The pivots of a lifting arm need something to take side thrust. At each pivot a steel boss, 86 mm long, swings on a 30 mm pin between two steel plates whose faces are 90 mm apart. The boss's end faces run from 41 to 46.8 mm in diameter; inside that, half a millimetre deeper, lie a seal and a needle bearing, which must not be touched.

The swing is 45° at up to 19° a second, with a side thrust of up to 1 kN when the loaded arm twists. End play per pivot should be about half a millimetre, as more would be felt at the end of the arm. There is one on each side of four pivots, so 960 a year.

Steel on steel would score under a slow swing, so a plain ring of phosphor bronze goes into each gap. The gap is (90 − 86) / 2 = 2 mm, and a 1.75 mm washer leaves 0.25 a side, 0.5 in all.

Its outside of 47 mm just covers the boss's end face. The bearing area is about 400 mm², so 1 kN gives 2.5 MPa, which is little for bronze. The bore is 30.2 mm: the pin keeps the washer centred, and it can still turn freely.

It is turned from cored bronze bar, which wastes little in the bore. Facing sets the thickness, the one size that decides the play.

CAD program (CadQuery, mm):

```python
"""Thrust washer."""

import cadquery as cq

PIN_SIZE = 30
BOSS_D = 48
THRUST_T, THRUST_PLAY = 1.75, 0.2

result = (
    cq.Workplane("XY")
    .circle((BOSS_D - 1) / 2)
    .circle((PIN_SIZE + THRUST_PLAY) / 2)
    .extrude(THRUST_T)
)
```
